A motor in a cat toy drives a feather through a round rubber belt, which should slip before the motor stalls at 2.2 mN m if a cat holds on. The driven pulley, 35 mm away, carries the middle of the 1 mm cord at a radius of 6 mm and must turn at half the motor's speed; each run of the belt pulls with 0.32 N, at a friction of about 0.5. From the motor's front face, its 2 mm shaft ends at 9.5 mm, the belt runs at 7, a bearing wall reaches to 1.65 and the case's end wall stands at 10.7; one is needed per toy, 100,000 a year.

Half speed sets the cord's middle at a radius of 3 mm. The groove is a 60° V, in which the cord wedges and the friction doubles to 1.0. Over 170° of wrap the belt then passes 0.64 N × 0.90 × 3 mm = 1.7 mN m, which is below the stall torque, so it slips first.

The flanges are 7.4 mm across and stand 0.2 mm above the cord, which keeps it in. The groove's bottom is flat and clear of the cord, so the cord bears on the flanks alone.

The bore is 1.95 mm for a press fit and blind. Pushed home, the shaft's end stops on a 0.8 mm floor and puts the groove at 7 mm. The bore is 5 mm deep, and the closed nose stays 0.4 mm off the end wall. Acetal is kind to the belt. The mould needs two slides for the groove.

The model, in FreeCAD:

```python
"""Small pulley. The groove's middle lies at z = 0, 7 mm from the motor's front face, and z points away from the motor."""

import math
import FreeCAD as App
import Part
from FreeCAD import Vector

LEAD = 0.3  # lead-in of the bore
PRESS_BORE = 1.95
BORE_FLOOR = 0.8
BELT = 1
SMALL_PULLEY_R = 3
GROOVE_ANGLE, PULLEY_W, SMALL_PULLEY_HUB, PULLEY_NOSE = 60, 3, 2.5, 3.3


def turned(outline):
    """An outline of (radius, z), revolved about the z axis."""
    points = [Vector(x, 0, z) for x, z in outline]
    section = Part.Face(Part.makePolygon(points + points[:1]))
    return section.revolve(Vector(0, 0, 0), Vector(0, 0, 1), 360)


def bore(mouth, end, d, lead=LEAD):
    """A pin hole, d across behind the lead-in at its mouth."""
    r = d / 2
    entry = [(r + lead, mouth), (r, mouth + math.copysign(lead, end - mouth))]
    return turned([(0, mouth), *entry, (r, end), (0, end)])


r = SMALL_PULLEY_R
hub = SMALL_PULLEY_HUB
end = PULLEY_NOSE - BORE_FLOOR

slope, half = math.tan(math.radians(GROOVE_ANGLE / 2)), PULLEY_W / 2
apex, floor, flange = r - BELT / 2 / math.sin(math.radians(GROOVE_ANGLE / 2)), r - 0.65 * BELT, r + 0.7 * BELT
side = [(2.1, half), (flange, half), (flange, slope * (flange - apex)), (floor, slope * (floor - apex))]
wheel = turned([(0, -hub), (2.05, -hub), *[(x, -z) for x, z in side], *side[::-1], (2.05, PULLEY_NOSE), (0, PULLEY_NOSE)])
wheel = wheel.cut(bore(-hub, end, PRESS_BORE))

result = wheel
Part.show(result)
```
